In a servo's gear train this wheel takes the torque of a small pinion and hands it to a larger pinion on its own axis. Take z = 0 at the shoulder of that larger pinion, on which the wheel rests.

- Driving pinion: 10 teeth, module 0.4, 20°, shift +0.4, hardened, 9 mm away, full teeth from z = -0.9 to 2.6. Ratio 3.5:1.
- Own pinion: above its shoulder its 11 teeth (module 0.5, shift +0.35) are turned down to 5.8 mm. These stubs are 2.7 mm long and end in a 4.9 mm round pilot. They enter from below.
- A bush face lies at z = 2.8, and a 7 mm shaft stands 11 mm away.
- Torque up to 0.5 N m at stall, with shocks from crashes; greased.
- 20,000 wheels a year.

The ratio and the 9 mm centres give 35 teeth with a shift of -0.4. That makes 14.48 mm over the tips, 0.26 mm clear of the neighbouring shaft.

At stall the teeth carry 0.5 / 0.007 = 71 N against a hard, small pinion, and I estimate 1350 MPa on the flanks. Brass would not bear that. I use 42CrMo4 bar that is bought quenched and tempered, so nothing distorts after cutting: the disc is parted off, broached and hobbed.

A thickness of 2.6 mm uses all of the driving pinion's teeth above the shoulder and stays 0.2 mm below the bush.

The hole is broached to the form of the stubs, so their flanks carry the torque. They have 0.015 mm of play in it, which retaining compound fills at assembly, or the joint would knock at each reversal. It is only 0.012 mm tight on their tips, which centre the wheel. A countersink on the lower face leads the pilot in.

CAD program (CadQuery, mm):

```python
"""Third wheel."""

from math import acos, cos, pi, radians, sin, tan
import cadquery as cq

LEAD_IN = 0.3
PRESSURE_ANGLE = 20


class Teeth:
    def __init__(self, module, count, shift, backlash):
        self.module = module
        self.count = count
        self.shift = shift
        self.backlash = backlash

    @property
    def pitch_d(self):
        return self.module * self.count

    @property
    def tip_d(self):
        return self.pitch_d + 2 * self.module * (1 + self.shift)

    @property
    def root_d(self):
        return self.pitch_d - 2 * self.module * (1.25 - self.shift)


def stage(module, pinion, wheel, shift, backlash):
    return Teeth(module, pinion, shift, backlash), Teeth(module, wheel, -shift, backlash)


SECOND_PINION, THIRD_WHEEL = stage(0.4, 10, 35, 0.4, 0.015)  # at stall 1350 MPa on the flanks and 230 in the roots
THIRD_PINION, OUTPUT_WHEEL = stage(0.5, 11, 33, 0.35, 0.015)  # at stall 1350 MPa on the flanks and 280 in the roots


class Pinion:
    """Heights in the product: its two ends, and the step where its teeth are turned down to the stubs that drive the wheel.

    The stubs taper to a round pilot, so that the pinion centres in the wheel and, when turned, drops into its teeth before the press begins.
    """

    def __init__(self, teeth, stub_end, step, end, stub_d, pilot_d, taper):
        self.teeth = teeth
        self.stub_end = stub_end
        self.step = step
        self.end = end
        self.stub_d = stub_d
        self.pilot_d = pilot_d
        self.taper = taper


THIRD = Pinion(THIRD_PINION, 36.7, 34, 29.5, 5.8, 4.9, 0.8)
THIRD_WHEEL_T = 2.6
PRESS = 0.012  # the stubs' flanks carry the torque, so their tips only centre; the pinion runs on a pin, and this closes its bore by 0.007 at most


def polar(radius, angle):
    return radius * cos(angle), radius * sin(angle)


def tooth_outline(teeth, tip_d=None):
    """Involute teeth with rounded roots, the first on +X; tip_d cuts them down."""
    base = teeth.pitch_d / 2 * cos(radians(PRESSURE_ANGLE))
    tip, root = (tip_d or teeth.tip_d) / 2, teeth.root_d / 2
    foot = root + teeth.module / 4
    thickness = teeth.module * (pi / 2 + 2 * teeth.shift * tan(radians(PRESSURE_ANGLE))) - teeth.backlash

    def half(r):
        roll = acos(min(base / r, 1))
        return thickness / teeth.pitch_d + tan(radians(PRESSURE_ANGLE)) - radians(PRESSURE_ANGLE) - tan(roll) + roll

    radii = [foot + (tip - foot) * k / 5 for k in range(6)]
    pitch = 2 * pi / teeth.count
    outline = cq.Workplane("XY")
    for k in range(teeth.count):
        middle = k * pitch
        outline = (
            outline
            .spline([polar(r, middle - half(r)) for r in radii])
            .threePointArc(polar(tip, middle), polar(tip, middle + half(tip)))
            .spline([polar(r, middle + half(r)) for r in reversed(radii)])
            .threePointArc(polar(root, middle + pitch / 2), polar(foot, middle + pitch - half(foot)))
        )
    return outline.close()


def stub_hole(pinion, depth):
    """The broached hole of a wheel: tight on the tips of the pinion's stub teeth, and keyed by their flanks."""
    teeth = Teeth(pinion.teeth.module, pinion.teeth.count, pinion.teeth.shift, backlash=0)
    pilot = cq.Workplane("XY").circle(pinion.pilot_d / 2).extrude(depth)
    return tooth_outline(teeth, pinion.stub_d - PRESS).extrude(depth).union(pilot)


def countersink(pinion, mouth, inward):
    """The lead-in of a wheel's hole."""
    r = pinion.pilot_d / 2 + LEAD_IN
    return (
        cq.Workplane("XZ")
        .polyline([(0, mouth), (r, mouth), (0, mouth + inward * r)])
        .close()
        .revolve(360, (0, 0, 0), (0, 1, 0))
    )


teeth = THIRD_WHEEL
thickness = THIRD_WHEEL_T
pinion = THIRD

result = (
    tooth_outline(teeth)
    .extrude(thickness)
    .cut(stub_hole(pinion, thickness))
    .cut(countersink(pinion, *((thickness, -1) if pinion.end > pinion.step else (0, 1))))
)
```
